Finger and thumb release a lens cap by pinching two of these towards each other. Heights run forward from the lens rim, other distances from the cap's axis.

- Cap: 80 mm across, 7.8 mm high, inner radius 36.7 mm. Its pocket is 36.4 mm wide, with a back wall at 21 mm and a floor 1.5 mm thick that ends at radius 35.3 mm.
- Windows beside the pocket: 18.2 to 21.0 mm either side of the centreline, up to 4.1 mm high. Their inner edges, 19.3 mm out, can retain the slider.
- Lens: internal thread M77 x 0.75, crests at radius 38.1 mm. Grip it at rest; let go after 1.2 mm of travel.
- Spring: 3.2 mm in diameter, 15.6 mm long at rest, from the back wall outward, centred 3.1 mm high; 2.8 to 3.6 N.
- It must snap in without tools and not fall out.
- 4,000 a year.

Snap arms, claws and finger grip come out of one mould, in ABS with 1 degree of draft.

The body is 36 mm wide, 0.2 mm a side inside its pocket, and hollow, with a tunnel for the spring. Below it, a curved claw 28 mm wide carries two ridges 0.75 mm apart, matching the thread. They reach radius 38.5 mm and so bite 0.4 mm; 1.2 mm of travel draws them well clear.

Two arms, 1.25 mm thick, pass through the windows. Their barbs stand 0.45 mm wider than the opening. Bending over about 11.8 mm, an arm strains by 3 x 1.25 x 0.45 / (2 x 11.8²) = 0.6 % as it snaps in, which ABS takes.

Three grooves, 0.3 mm deep, give the finger a grip. They lie across the draw, and so do the claw's ridges, which stand 0.6 mm proud below the body. The mould needs a side core that forms both.

The part in OpenSCAD (millimetres):

```openscad
// Cap slider.

$fn = 96;
ARC_FN = 240;  // for the large radii around the cap's axis
SECTOR = 120;  // angle around the x axis that holds the whole slider
eps = 0.01;

FRONT_D = 80;
DRAFT = 1;
FILTER_D = 77;
CAP_H = 7.8;
CAP_EDGE = 5.6;
CAP_FLAT_R = 27;
CAP_WALL = 1.7;
PAD_H = 4;

CAP_BORE_R = 36.7;
CAP_SPIGOT_R = 37.9;
CAP_SPIGOT_L = 2.5;
FLOOR_T = 1.5;
POCKET_X = 21;
PINCH = 1.2;

SLIDER_Y = 18;
WING_Y = 20.8;
WING_INSET = 0.3;
CAP_PLAY = 0.2;
GRIPS = [1.2, 2.3, 3.4];
GRIP_Y = 16.5;
GRIP_W = 0.7;
GRIP_DEPTH = 0.3;

CLAW_Y = 14;
CLAW_TEETH = [-1, -1.75];
ARM_T = 1.25;
BARB = 0.65;
BARB_L = 3;

SPRING_D = 3.2;

// A block from x outward, 2 x half wide at z = 0, that narrows upward by the taper.
module drafted(x, half, z0, z1, taper = DRAFT) {
    lean = z0 * tan(taper);
    inset = (z1 - z0) * tan(taper);
    translate([x + lean + 15, 0, z0])
        linear_extrude(z1 - z0, scale = [1 - inset / 15, 1 - inset / (half - lean)])
            square([30, 2 * (half - lean)], center = true);
}

// Revolves a profile through the slider's sector.
module sector() {
    rotate([0, 0, -SECTOR / 2])
        rotate_extrude(angle = SECTOR, $fn = ARC_FN)
            children();
}

// The part of a ring within half to each side of the x axis.
module within(half) {
    intersection() {
        children();
        translate([0, -half, -10]) cube([FRONT_D, 2 * half, 20]);
    }
}

// A sector of a drafted disc with a domed rim, r in radius at z = 0.
module dome(r, z0, edge, top) {
    slope = tan(DRAFT);
    run = r - edge * slope - CAP_FLAT_R;
    drop = top - edge;
    rim_r = (run * run + drop * drop) / (2 * drop);  // tangent to the flat top
    sweep = asin(run / rim_r);
    steps = 16;
    sector()
        polygon(concat(
            [[0, z0], [0, top]],
            [for (i = [0:steps]) let (a = sweep * i / steps)
                [CAP_FLAT_R + rim_r * sin(a), top - rim_r * (1 - cos(a))]],
            [[r - z0 * slope, z0]]
        ));
}

module cap_room() {
    dome(CAP_BORE_R, -CAP_SPIGOT_L, 5, CAP_H - CAP_WALL);
}

SLIDER_X = POCKET_X + PINCH - 0.05;

// Ridges along a slider's arc, from radius r to their tip.
module ridges(r, tip, heights, half, width) {
    within(half)
        sector()
            for (z = heights)
                polygon([
                    [r, z - width / 2], [tip, z - width / 6],
                    [tip, z + width / 6], [r, z + width / 2]
                ]);
}

// A convex cutter that widens upward by the draft, with round corners.
module notch(points, h) {
    hull()
        for (p = points)
            translate([p[0], p[1], -eps])
                cylinder(h = h + 2 * eps, r1 = 0, r2 = (h + 2 * eps) * tan(DRAFT));
}

// guide wing with a sprung, barbed arm
module wing() {
    hook = POCKET_X - CAP_WALL - 0.1;
    arm = WING_Y - ARM_T;
    tail = hook - BARB_L;
    inner = SLIDER_Y - 1;
    h = PAD_H - 0.1 - CAP_PLAY;
    outline = [
        [tail, inner], [40, inner], [40, WING_Y + BARB],
        [hook - 1, WING_Y + BARB], [tail, WING_Y - 0.1]
    ];
    translate([0, 0, CAP_PLAY])
        difference() {
            hull() {
                linear_extrude(eps) polygon(outline);
                translate([0, 0, h - eps])
                    linear_extrude(eps)
                        offset(delta = -h * tan(DRAFT)) polygon(outline);
            }
            // room inside the arm, up to the slanted root at x = 31 to 32
            notch([
                [tail - 1, arm], [31, arm],
                [33, 2 * inner - arm], [tail - 1, 2 * inner - arm]
            ], h);
            // step behind the barb
            notch([
                [hook, WING_Y], [41, WING_Y],
                [41, WING_Y + BARB + 1], [hook, WING_Y + BARB + 1]
            ], h);
        }
}

module slider_outside() {
    difference() {
        intersection() {
            union() {
                drafted(SLIDER_X, SLIDER_Y, CAP_PLAY, CAP_H + 1);
                intersection() {
                    for (side = [0, 1])
                        mirror([0, side, 0]) wing();
                    dome(FRONT_D / 2 - WING_INSET, 0, CAP_EDGE, CAP_H);
                }
            }
            dome(FRONT_D / 2, 0, CAP_EDGE + 0.1, CAP_H + 0.1);
        }
        ridges(FRONT_D / 2, FRONT_D / 2 - GRIP_DEPTH, GRIPS, GRIP_Y, GRIP_W);
    }
}

tunnel = SPRING_D / 2 + CAP_PLAY;

module room() {
    intersection() {
        union() {
            difference() {
                drafted(SLIDER_X + 1.5, SLIDER_Y - 1.5, 0, CAP_H);
                drafted(SLIDER_X, tunnel + 1.1, -eps, CAP_H + eps, -DRAFT);
            }
            drafted(POCKET_X, tunnel, 0, FLOOR_T + SPRING_D + CAP_PLAY);
            drafted(POCKET_X, SLIDER_Y + 0.5, 0, FLOOR_T + 0.1);
        }
        cap_room();
    }
}

module claw() {
    bore = CAP_BORE_R + 0.05;
    within(CLAW_Y)
        sector()
            translate([bore, -CAP_SPIGOT_L])
                square([CAP_SPIGOT_R - bore, CAP_SPIGOT_L + CAP_PLAY + eps]);
}

module slider() {
    difference() {
        slider_outside();
        room();
    }
    claw();
    ridges(CAP_SPIGOT_R - 0.05, FILTER_D / 2, CLAW_TEETH, CLAW_Y, 0.7);
}

slider();
```
